On the crank of a hand drill, a plastic knob spins on this pin. The crank arm ends in an aluminium boss 10 mm thick with a 7 mm through hole; its outer face is the datum. The knob stands on that face. Its bore is 7.8 mm at the top and 8.2 mm at the foot, and ends 25 mm out at a ledge, above which a 9.4 mm recess opens. The pin must stay fixed in the arm for life, keep the knob on, and let it turn freely with a little end play. Behind the boss, another part of the drill passes 3.5 mm away. The hand pushes with up to 100 N, centred about 25.6 mm from the datum. Each drill has one, so 30,000 a year, stored in damp sheds.

The pin is a headed rivet in soft C10C steel, which can be upset over the arm without cracking. Heading suits 30,000 a year better than turning away bar, and blackening gives some protection.

The 7.5 mm journal runs 0.3 mm slack in the top of the knob's bore. It is 25.6 mm long, which leaves 0.6 mm of end play. A 9 mm head, 2.5 mm thick, overlaps the ledge by 0.6 mm all round and sits inside the recess.

The tail is 7.04 mm, knurled and pressed into the 7 mm hole, with a short cone up to the journal. Its end is riveted to 9.2 mm across and 1.5 mm high, 2 mm clear of the passing part. Bending is greatest at the boss face: 100 N × 25.6 mm on 34 mm³ is 75 MPa.

CAD program (CadQuery, mm):

```python
"""Knob pin. Rivet with a flat head; the crank's boss ends at z = 0."""

import cadquery as cq

edge = 0.4  # chamfer on turned and headed edges
wheel_parting = 13.5
knob_boss_top = 23.5
knob_centre = 25
knob_end_play = 0.6
knob_pin_d, knob_tail_d, knob_head_d, knob_head_h = 7.5, 7, 9, 2.5
rivet_spread, rivet_h = 1.3, 1.5  # a set tail's width in diameters, and its height
rivet_grip, rivet_cone = 0.04, 0.5  # a tail's interference before it is knurled, and the cone up to the journal
knob_journal = knob_centre + knob_end_play


def rivet_shank(journal_d, journal, hole_d, grip):
    """A journal above z = 0; below it a straight-knurled tail, pressed into its hole and riveted over."""
    r = (hole_d + rivet_grip) / 2
    rounding = rivet_h - 0.5
    return (
        cq.Workplane("XZ")
        .moveTo(0, -grip - rivet_h)
        .lineTo(rivet_spread * r - rounding, -grip - rivet_h)
        .tangentArcPoint((rivet_spread * r, -grip - rivet_h + rounding), relative=False)
        .lineTo(rivet_spread * r, -grip)
        .lineTo(r, -grip)
        .lineTo(r, 0)
        .lineTo(journal_d / 2, rivet_cone)
        .lineTo(journal_d / 2, journal)
        .lineTo(0, journal)
        .close()
        .revolve(360, (0, 0), (0, 1))
    )


pin = rivet_shank(knob_pin_d, knob_journal, knob_tail_d, knob_boss_top - wheel_parting)
head = (
    cq.Workplane("XY", origin=(0, 0, knob_journal))
    .circle(knob_head_d / 2)
    .extrude(knob_head_h)
    .faces(">Z")
    .edges()
    .chamfer(edge)
)

result = pin.union(head)
```
